Three pins of a 230 V, 32 A plug need an insulating piece that holds them from the front and closes the face toward the socket. Measure from the front of the housing's ledge.

- Pins: two of 6 mm at 2 and 10 o'clock, one of 8 mm at 6 o'clock, on a 25 mm circle. Their 11 mm shoulders bear 10 mm behind the datum, and unplugging drags them forward. They must float a little to find the sockets.
- Face: 2.5 mm ahead of the datum, inside a 49.7 mm bore, with no screw metal showing.
- Ledge: 44 mm bore, 2.5 mm thick, with a 2 mm rib at 6 o'clock reaching in to 20 mm from the axis.
- Rear cover: its face lies 10.2 mm behind; three 2.9 × 13 tapping screws, heads seated at 14 mm, on a 36 mm circle at 12, 4 and 8 o'clock. They must clamp the ledge.
- Quantity: 200,000 a year.

A part that touches live pins has to resist heat and flame, so the material is PA6-GF30 V0. All features run along the axis, and a plain open-and-shut mould forms them.

The 49.3 mm disc is 2.5 mm thick and lands on the ledge. A 43.6 mm ring centres it in the 44 mm bore, with a 2.2 mm gap for the rib.

Each pin passes through a sleeve with a wall of 1.7 to 1.9 mm and 0.2 mm of play at the shoulder end. The sleeves end 10 mm behind the datum, where the shoulders bear.

Three 6.4 mm bosses also end there, 0.2 mm short of the cover, so the screws pinch the ledge and not the bosses. The screws reach 9 mm into 2.45 mm pilot holes. These are blind, and the disc covers them. Walls 1.4 mm thick run from the centre to the bosses and separate the poles.

The model, in FreeCAD:

```python
"""Contact carrier."""

import FreeCAD as App
import Part
from FreeCAD import Vector
from math import cos, radians, sin, tan

PLAY = 0.2  # between moulded pieces
WALL = 2
DRAFT = 0.6
SHROUD_IN_R = 49.7 / 2
FLOOR_Z = 2.5
LINE_D = 6
EARTH_D = 8
PIN_CIRCLE_R = 25 / 2
POLES = [(PIN_CIRCLE_R * cos(radians(a)), PIN_CIRCLE_R * sin(radians(a))) for a in (30, 150, 270)]
POLE_D = [LINE_D, LINE_D, EARTH_D]
SHOULDER_Z = -10
LEDGE_R = 22
LEDGE_Z = -2.5
INDEX_R = 20
BOSS_D = 6.4
PILOT_D = 2.45
BOSS_CIRCLE_R = 18
BOSS_ANGLES = (90, 210, 330)
BOSSES = [(BOSS_CIRCLE_R * cos(radians(a)), BOSS_CIRCLE_R * sin(radians(a))) for a in BOSS_ANGLES]


def drafted_round(place, r, z, length):
    """Round post from height z, narrowing along its signed length."""
    end_r = r - abs(length) * tan(radians(DRAFT))
    return Part.makeCone(r, end_r, abs(length), Vector(*place, z), Vector(0, 0, length))


def barrier_outline(inset, z):
    """Barrier section from the centre out along x."""
    x0, x1 = inset, BOSS_CIRCLE_R - inset
    y = 0.7 * WALL / 2 - inset
    return Part.makePolygon([
        Vector(x0, -y, z),
        Vector(x1, -y, z),
        Vector(x1, y, z),
        Vector(x0, y, z),
        Vector(x0, -y, z),
    ])


carrier = Part.makeCylinder(SHROUD_IN_R - PLAY, FLOOR_Z)

# A sleeve for each pin, screw bosses, and barriers between the poles
posts = [drafted_round(pole, d / 2 + WALL, 0, SHOULDER_Z) for pole, d in zip(POLES, POLE_D)]
posts += [drafted_round(boss, BOSS_D / 2, 0, SHOULDER_Z) for boss in BOSSES]
carrier = carrier.multiFuse(posts)

inset = -SHOULDER_Z * tan(radians(DRAFT))
barrier = Part.makeLoft([barrier_outline(0, 0), barrier_outline(inset, SHOULDER_Z)], True, True)
for angle in BOSS_ANGLES:
    carrier = carrier.fuse(barrier.rotated(Vector(0, 0, 0), Vector(0, 0, 1), angle))

# centring ring, with a gap for the index rib
ring = Part.makeCylinder(LEDGE_R - PLAY, -LEDGE_Z, Vector(0, 0, LEDGE_Z))
ring = ring.cut(Part.makeCylinder(INDEX_R + PLAY, -LEDGE_Z, Vector(0, 0, LEDGE_Z)))
gap = Part.makeBox(
    WALL + PLAY, 2 * WALL, -LEDGE_Z,
    Vector(-(WALL + PLAY) / 2, -INDEX_R - WALL, LEDGE_Z),
)
carrier = carrier.fuse(ring.cut(gap)).removeSplitter()

for pole, d in zip(POLES, POLE_D):
    carrier = carrier.cut(drafted_round(pole, d / 2 + PLAY, SHOULDER_Z, FLOOR_Z - SHOULDER_Z))
for boss in BOSSES:
    carrier = carrier.cut(drafted_round(boss, PILOT_D / 2, SHOULDER_Z, -SHOULDER_Z))

result = carrier
Part.show(result)
```
